- The idle side of the yoke that swings a robot's upper arm about its shoulder roll axis, through 160 degrees.
- Datum: roll axis; z 0 at the end of the shoulder barrel, positive away from it.
- Barrel: 100 mm across, with a plain bush of 90 mm bore from z −8 to 0 that this part runs in.
- A fixed circuit board, 70 mm across, stands out of the barrel. Its tallest parts reach z 19.6.
- Shoulder sleeve: fixed to the barrel, up to 102 mm across, its axis along x at z −36. It begins at x −51.5 and runs away from the roll axis, so it stands beside this part up to z 15. From hanging, the arm swings 10 degrees toward it and 150 away.
- Yoke block: face at z 0.5, 72 mm wide, 62 to 102 mm below the axis. Four M5 screws stand 9 mm out of it at x ±31, 74 and 91 below the axis.
- Load: 800 N on the bush, along the arm.
- Indoors, in plain view; 40 a year.

The cheek is bearing journal, structural leg and cover for the board in one, so I mill it from a 6061 block in two set-ups.

A hollow spigot of 89.8 mm reaches 8.5 mm back into the bush. At 800 N the bush sees 800 / (90 × 8) = 1.1 MPa, which plain plastic bears dry.

The board stays still while the cheek turns round it, so its recess is round: 71.5 mm across, with 1 mm over the tallest parts. That sets the thickness at 22.5 mm and leaves 2.4 mm of face over the board.

The leg has blind threads for the four M5 screws, so the front shows no heads. Between them a pocket 39 × 44 mm takes out weight. It leaves about 8 mm of metal beside the threads and below the round recess.

The front edge is bevelled by 9 mm. The outline isn't symmetrical, and one spare M3 hole is tapped in the face.

The model, in FreeCAD:

```python
"""Left front cheek. The barrel's end, z 0 in the brief, lies at z 84 here; the leg points to -y."""

import math
import FreeCAD as App
import Part
from FreeCAD import Vector

LEAD_IN = 0.4
BOARD_D = 70
BOARD_Z = 100
BOARD = 1.6
BOARD_ROOM, BOARD_RECESS_D = 3, BOARD_D + 1.5  # over the board, whose tallest parts stand 2 high
BARREL_Z, BUSH_L, BUSH_BORE, CHEEK_R, CHEEK_BEVEL = (2, 84), 8, 90, 51, 9
FRONT_CHEEK_Z, YOKE_Z, YOKE_X = (84.5, 107), (-102, -62), 36
REAR_CHEEK_Z = (-6.5, 1.5)
YOKE_WALL = 10
YOKE_SCREW_Z = (-74, -91)
CUTTER_R = 6.5  # inside corners that a 12 mm end mill leaves
SIDES = (1, -1)
SINK, DRILL_POINT = 2.24, 0.3


def size(span):
    return span[1] - span[0]


def round_bar(d, z, x=0, y=0):
    """A cylinder over a span of z."""
    return Part.makeCylinder(d / 2, size(z), Vector(x, y, z[0]))


def rounded_path(*corners):
    """Edges from the first point to the last, through corners (x, y, radius)."""
    edges, last = [], Vector(*corners[0])
    for before, here, after in zip(corners, corners[1:], corners[2:]):
        p = Vector(here[0], here[1], 0)
        a = (Vector(before[0], before[1], 0) - p).normalize()
        b = (Vector(after[0], after[1], 0) - p).normalize()
        half = a.getAngle(b) / 2
        leg = here[2] / math.tan(half)
        start, end = p + a * leg, p + b * leg
        middle = p + (a + b).normalize() * (here[2] * (1 / math.sin(half) - 1))
        edges.append(Part.LineSegment(last, start).toShape())
        edges.append(Part.Arc(start, middle, end).toShape())
        last = end
    edges.append(Part.LineSegment(last, Vector(*corners[-1])).toShape())
    return edges


def cheek_outline():
    """A disc about the roll axis with a leg down to the yoke block."""
    r, low, knee = CHEEK_R, YOKE_Z[0], -CHEEK_R * math.tan(math.radians(22.5))
    shoulder = -r * math.sqrt(0.5)
    inner = [(shoulder, shoulder, 0), (25 - r, knee - 25, 12), (-42, -70, 10), (-41, -91, 10), (-30, low, 10)]
    outer = [(32, low, 10), (44, -86, 12), (r, -20, 120), (r, 0, 0)]
    disc = Part.Arc(Vector(r, 0, 0), Vector(0, r, 0), Vector(shoulder, shoulder, 0))
    return Part.Face(Part.Wire(rounded_path(*inner, *outer) + [disc.toShape()]))


back, front = FRONT_CHEEK_Z

face = cheek_outline()
face.translate(Vector(0, 0, back))
cheek = face.extrude(Vector(0, 0, size(FRONT_CHEEK_Z)))
cheek = cheek.makeChamfer(CHEEK_BEVEL, [e for e in cheek.Edges if abs(e.CenterOfMass.z - front) < 1e-4])

# Spigot in the barrel's bush
spigot_z = BARREL_Z[1] - BUSH_L
spigot = round_bar(BUSH_BORE - 0.2, (spigot_z, back))
spigot = spigot.makeChamfer(LEAD_IN, [e for e in spigot.Edges if abs(e.CenterOfMass.z - spigot_z) < 1e-4])
cheek = cheek.fuse(spigot).removeSplitter()

# Room for the board
cheek = cheek.cut(round_bar(83, (0, front - 7)))
cheek = cheek.cut(round_bar(BOARD_RECESS_D, (0, BOARD_Z + BOARD + BOARD_ROOM)))

# Pocket in the leg
window = Part.makeBox(39, 44, size(FRONT_CHEEK_Z) - 4.5, Vector(-19, -93, back))
window = window.makeFillet(CUTTER_R, [e for e in window.Edges if e.BoundBox.ZLength > 1])
cheek = cheek.cut(window)

# Yoke screws: M5 x 100 from the rear cheek, in blind threads
YOKE_SCREW_X = YOKE_X - YOKE_WALL / 2
d, pitch, core = 5, 0.8, 4.2
tip = REAR_CHEEK_Z[0] + 100
tapped, drilled = tip + 1.5 * pitch, tip + 3.2 * pitch
for s in SIDES:
    for y in YOKE_SCREW_Z:
        x = s * YOKE_SCREW_X
        cheek = cheek.cut(round_bar(d, (back, tapped), x, y))
        cheek = cheek.cut(round_bar(core, (back, drilled), x, y))
        cheek = cheek.cut(Part.makeCone(core / 2, 0, DRILL_POINT * core, Vector(x, y, drilled)))

# Cheek plug: a countersunk M3 x 6, its thread right through
d, x = 3, -38.4
head = SINK * d
sink = (head - d) / 2
cheek = cheek.cut(round_bar(d, (front - 7, front), x))
cheek = cheek.cut(Part.makeCone(d / 2, head / 2, sink, Vector(x, 0, front - sink)))

result = cheek
Part.show(result)
```
